- Closes the rear of a spray gun's air valve, backs the valve spring and carries the paint-adjusting screw.
- Datum: the gun's rear face, z = 0, forward into the gun.
- Gun: M10×1 thread from z 2 to 11.5; behind it, from z 0 to 1.8, a Ø10.2 recess for an O-ring 8.5×1.
- Screw: M5×0.8, with a Ø5.55 piston 3.2 mm long at its front. The piston carries a 1 mm cord ring on a Ø4 groove. Its front face moves from z 2.2 to 5.2. It must not come out rearward, whatever the user does.
- Valve spring: Ø7.1 outside, seated at z 5, up to 12.3 N.
- A knob on the screw comes within 11 mm of the gun's rear face.
- Air at 3.5 bar, proof 5.25 bar. Removed daily with a spanner. 20,000 a year.

The screw must never come out under pressure, so it is fitted from inside. Its piston is wider than the M5 thread and stops on a floor at z −1, which puts its front face at z 2.2.

From there a 5.6 mm bore runs forward. It squeezes the piston's ring by 20% ((5.6 − 4) / 2 = 0.8 mm for 1 mm cord), and a short taper at its mouth lets the ring in. At z 5 the bore opens to 7.4 mm and forms the spring's seat.

Outside, the M10×1 stud has an 8.6 mm relief under the head. That relief doubles as the O-ring's groove: with the 10.2 mm recess it leaves 0.8 mm, again 20%.

Daily spanner work calls for steel. 11SMnPb30 is turned from 12 mm hexagon bar and zinc plated. The head is 5.5 mm long, half the room before the knob.

The part in CadQuery (millimetres):

```python
"""Bush."""

import cadquery as cq

screw_thread = (5, 0.8)
port_thread = (10, 1)
bush_af = 12
bush_head = 5.5
bush_l, well_d, well_z, floor_z = 10, 7.4, 5, -1  # in the bush: seat of the valve spring, and stop of the screw
piston_d = 5.6


def hex_head(af, z0, z1):
    """Outline of a hexagon with chamfered corners."""
    return [(af - 0.4, z0), (af * 1.2, z0 + af * 0.08), (af * 1.2, z1 - af * 0.08), (af - 0.4, z1)]


def stud(thread, shoulder, tip):
    """Outline of a male thread with its relief and chamfer."""
    (d, pitch), way = thread, 1 if tip > shoulder else -1
    root, relief = d - 1.4 * pitch, shoulder + way * (2 if pitch >= 1 else 1.5)
    return [(root, shoulder), (root, relief), (d, relief), (d, tip - way * 0.7 * pitch), (root, tip)][::way]


bush_outside = [*hex_head(bush_af, -bush_head, 0), *stud(port_thread, 0, bush_l)]
bush_inside = [(screw_thread[0], -bush_head), (screw_thread[0], floor_z), (piston_d, floor_z), (piston_d, well_z - 0.35), (piston_d + 0.4, well_z),
               (well_d, well_z), (well_d, bush_l)]

hexagon = (
    cq.Workplane("XY")
    .polygon(6, bush_af, circumscribed=True)
    .extrude(100, both=True)
    .rotate((0, 0, 0), (0, 0, 1), 30)
)

result = (
    cq.Workplane("XZ")
    .polyline([(d / 2, z) for d, z in bush_outside + bush_inside[::-1]])
    .close()
    .revolve(360, (0, 0, 0), (0, 1, 0))
    .intersect(hexagon)
)
```
